This is the upper half of an infrared sensor head on a drone. Emitters flash to the sides, and one receiver looks up through a lens for the echoes. Stray light inside the head would blind it.

Origin: the receiver's axis, at the emitters' height, where the head's halves meet; y points rearward. The lower half is 26.4 mm wide, narrowing to 22.8 at the rear, and runs from y = -11.5 to 12.5. A separate face with a 1.1 mm lip closes the front.

Four emitters, 3 mm across, lie in the joint plane. Two look sideways at y = 1.5 with tips at x = ±13.2; one looks rearward with its tip at y = 12.5, and one forward through the face with its tip at y = -12.6. The circuit board's top is at z = -0.25, with the receiver, 3.95 mm square, on it. The lens has a 4.2 mm barrel and a 5.4 mm flange, whose top is glued at z = 5.2; above that the barrel is 1.9 mm long and its tip must look out. Two 1.7 mm tapping screws come up through the board at x = ±3.8, y = -3, and hold the head together. One per drone, 200,000 a year.

Light from the emitters must reach the receiver only from outside, so the main feature is a sleeve. It hangs from the roof down to the board, round the receiver. Its bore is 5.7 mm, enough for the lens's flange and the receiver's corners, and its wall is at least 1.1 mm.

The rest is an ABS shell, also 1.1 mm thick, moulded with its parting at the emitters' height. Each of three eyes is then a half-round of 3.1 mm in the edge, formed without slides, and the emitters are laid in before the halves close.

The roof's underside is at z = 5.2, so the lens's flange glues straight to it. The barrel passes through a 4.3 mm hole and stands 0.8 mm above the roof, where it can see level echoes.

Two bosses, 3.6 mm across, take the screws. They end on the board, like the sleeve, so tightening the screws clamps the board and closes the sleeve's lower end. The front is left open for the face's lip.

The model, in CadQuery:

```python
"""Turret top: the sensor head's upper half, in the drone's coordinates. The brief's origin is at y = -5.5, z = 61.5 here."""

from math import radians, tan
import cadquery as cq

THIN = 1.1
DRAFT = 1
PCB = 0.8
SMALL, LARGE = 1.4, 1.7  # tapping screws
PILOT = {SMALL: 1.05, LARGE: 1.3}
BOSS = {SMALL: 3.0, LARGE: 3.6}
NECK_Y = -8.5
HEAD_Z, HEAD_ROWS = 61.5, [(-17, 8.8, 13.2, 6.3), (-1.2, 8.8, 13.2, 6.3), (7, 8.3, 11.4, 4.3)]  # y, half flat, half width, half height
SIDE_EYE_Y, EYE_D, RECEIVER_Y, RECEIVER_D = -4, 3.1, -5.5, 4.3
HEAD_SCREWS = [(3.8, NECK_Y), (-3.8, NECK_Y)]
LED_LENGTH = 5.2
SLEEVE_BORE = 5.7


def lean(height, angle=DRAFT):
    return abs(height) * tan(radians(angle))


def turned(profile):
    """A revolve of (radius, z) points about z."""
    return cq.Workplane("XZ").polyline(profile).close().revolve(360, (0, 0, 0), (0, 1, 0))


def pegs(d, tip, root, places=((0, 0),), draft=DRAFT):
    """Round bosses or core pins of diameter d at tip."""
    peg = turned([(0, tip), (d / 2, tip), (d / 2 + lean(tip - root, draft), root), (0, root)]).val()
    return cq.Workplane("XY").pushPoints(places).eachpoint(lambda at: peg.moved(at))


def holes(d, z0, z1, places=((0, 0),)):
    return pegs(d, z0, z1, places, draft=0)


def head_section(y, flat, wide, high):
    return (
        cq.Workplane("XZ", origin=(0, y, HEAD_Z))
        .moveTo(-flat, -high)
        .lineTo(flat, -high)
        .threePointArc((wide, 0), (flat, high))
        .lineTo(-flat, high)
        .threePointArc((-wide, 0), (-flat, -high))
        .close()
        .val()
    )


def head_body(wall=0):
    """The turret's head; its room is open to the front."""
    ys = [HEAD_ROWS[0][0] - wall, HEAD_ROWS[1][0], HEAD_ROWS[2][0] - wall]
    sections = [head_section(y, flat - wall * 0.25, wide - wall, high - wall) for y, (_, flat, wide, high) in zip(ys, HEAD_ROWS)]
    return (
        cq.Workplane("YZ")
        .polyline([(-30, HEAD_Z - 10), (ys[2] - 0.4, HEAD_Z - 10), (ys[2] - 0.05, HEAD_Z), (ys[2] - 0.4, HEAD_Z + 10), (-30, HEAD_Z + 10)])
        .close()
        .extrude(20, both=True)
        .intersect(cq.Workplane(obj=cq.Solid.makeLoft(sections, True)))
    )


HEAD_TOP = HEAD_Z + HEAD_ROWS[0][3]
TURRET_BOARD_Z = HEAD_Z - 0.25 - PCB


def eye_bores():
    """The bores of the rear eye and the two side eyes."""
    bore = turned([(0, 1.5), (EYE_D / 2, 1.5), (EYE_D / 2, LED_LENGTH - 0.6), (EYE_D / 2 + 1, LED_LENGTH + 0.4), (0, LED_LENGTH + 0.4)])
    rear = bore.rotate((0, 0, 0), (1, 0, 0), -90).translate((0, HEAD_ROWS[2][0] - LED_LENGTH, HEAD_Z))
    sides = [
        bore.rotate((0, 0, 0), (0, 1, 0), side * 90).translate((side * (HEAD_ROWS[0][2] - LED_LENGTH), SIDE_EYE_Y, HEAD_Z))
        for side in (1, -1)
    ]
    return [rear, *sides]


def head_top():
    # The head parts at the height of its emitters
    head = head_body().cut(head_body(THIN))
    for bore in eye_bores():
        head = head.cut(bore)
    return head.intersect(cq.Workplane("XY", origin=(0, 0, HEAD_Z)).box(80, 80, 20, centered=(True, True, False)))


board_top, in_roof, receiver = TURRET_BOARD_Z + PCB, HEAD_TOP - THIN / 2, [(0, RECEIVER_Y)]
result = (
    head_top()
    .union(pegs(BOSS[LARGE], board_top, in_roof, HEAD_SCREWS))
    .union(pegs(SLEEVE_BORE + 2 * THIN + 0.2, board_top, in_roof, receiver))
    .cut(holes(PILOT[LARGE], TURRET_BOARD_Z, HEAD_TOP - THIN, HEAD_SCREWS))
    .cut(holes(RECEIVER_D, HEAD_Z, HEAD_TOP + 1, receiver))
    .cut(pegs(SLEEVE_BORE, HEAD_TOP - THIN, TURRET_BOARD_Z, receiver))
)
```
